- Datum: the wheel axis; x forward, z up.
- A spring-applied parking brake sits beside each drive wheel of an indoor drive base. This part holds the brake's body and keeps it from turning.
- Brake body: 94 mm across, three M4 screws on an 85 mm circle, one of them straight above the axis.
- Fixed axle: 20 mm, passes through the middle and can centre the part.
- Swing arm: a welded steel cheek behind, with M5 threads at x = 71 and x = 91, both at z = 7.5. Their position may be a few tenths out.
- The brake's mounting face may stand 3 to 6 mm outside the cheek.
- The brake's lead passes inward at x = 38, z = -8.5, in an 8 mm sleeve.
- Torque: 15 N m, either way. 600 pieces a year.

The two M5 screws stand 20 mm apart, so if they alone take the fifteen newton metres, each carries 750 N. Once the plate bears on the axle, they share only 185 N, at their mean radius of about 81 mm, and the axle takes as much the other way. Strength is easy, so the job is location.

A flat 4 mm S235 plate fits the gap allowed and is thick enough to tap for the M4 brake screws. It is laser-cut, tapped and zinc plated.

The 20.2 mm bore centres it on the axle, so the brake stays centred on the wheel wherever the welded cheek's threads lie. The anchor holes are therefore 6.6 mm for M5 screws: they take torque but don't fight the bore over position. The bore doesn't square the brake, though: that depends on the cheek's face.

The outline is a rounded triangle with about 7 mm of metal round the upper and rear brake screws. One side is drawn out into an arm that reaches both anchors. An 8 mm hole takes the lead's sleeve.

The model, in build123d:

```python
"""Brake plate. Centred by the axle; its arm takes the brake's torque to the cheek.

Drawn flat, with the wheel axis at the origin: y here is the brief's z, and the thickness lies half on each side of z = 0.
BRAKE_ANCHORS and BRAKE_LEAD are places in the drive base, with heights from the floor; AXLE_X and AXLE_Z bring them to the wheel axis.
"""

import math
from build123d import *

CLEAR = {3: 3.4, 4: 4.5, 5: 5.5, 6: 6.6, 8: 9}  # clearance holes by thread
AXLE_X = -6
TYRE_D = 125
AXLE_Z = TYRE_D / 2
INNER_BEARING = (20, 37, 9)
CARRIER_HOLE = 8
TAB_PLAY = 0.2
BRAKE_PCD = 85
BRAKE_SCREWS = 3
BRAKE_PLATE_T, BRAKE_ANCHORS, BRAKE_LEAD, BRAKE_LEAD_HOLE = 4, [(65, 70), (85, 70)], (32, 54), CARRIER_HOLE


def outline(*points):
    """A polygon; a third number rounds that corner."""
    with BuildSketch() as shape:
        Polygon(*[p[:2] for p in points], align=None)
        for p in points:
            if len(p) > 2:
                fillet(shape.vertices().sort_by_distance((*p[:2], 0))[0], p[2])
    return shape.sketch


BRAKE_HOLES = [(BRAKE_PCD / 2 * math.sin(a), BRAKE_PCD / 2 * math.cos(a)) for a in (2 * math.pi * k / BRAKE_SCREWS for k in range(BRAKE_SCREWS))]

anchors, lead = [(x - AXLE_X, z - AXLE_Z) for x, z in BRAKE_ANCHORS], (BRAKE_LEAD[0] - AXLE_X, BRAKE_LEAD[1] - AXLE_Z)
(x, z), rim = anchors[-1], 9
apex = BRAKE_PCD / 2 + 2 * rim
corner = apex * math.cos(math.radians(30))
with BuildPart() as plate:
    with BuildSketch():
        add(outline((-corner, -apex / 2, rim), (corner, -apex / 2, 20), (x + rim, z - rim, 6), (x + rim, z + rim, 6), (corner / 2, apex / 3, 20), (0, apex, rim)))
        Circle((INNER_BEARING[0] + TAB_PLAY) / 2, mode=Mode.SUBTRACT)
        with Locations(*BRAKE_HOLES):
            Circle(4 / 2, mode=Mode.SUBTRACT)
        with Locations(*anchors):
            Circle(CLEAR[6] / 2, mode=Mode.SUBTRACT)  # a size up, for the welded cheek's tolerance
        with Locations(lead):
            Circle(BRAKE_LEAD_HOLE / 2, mode=Mode.SUBTRACT)
    extrude(amount=BRAKE_PLATE_T / 2, both=True)

result = plate.part
```
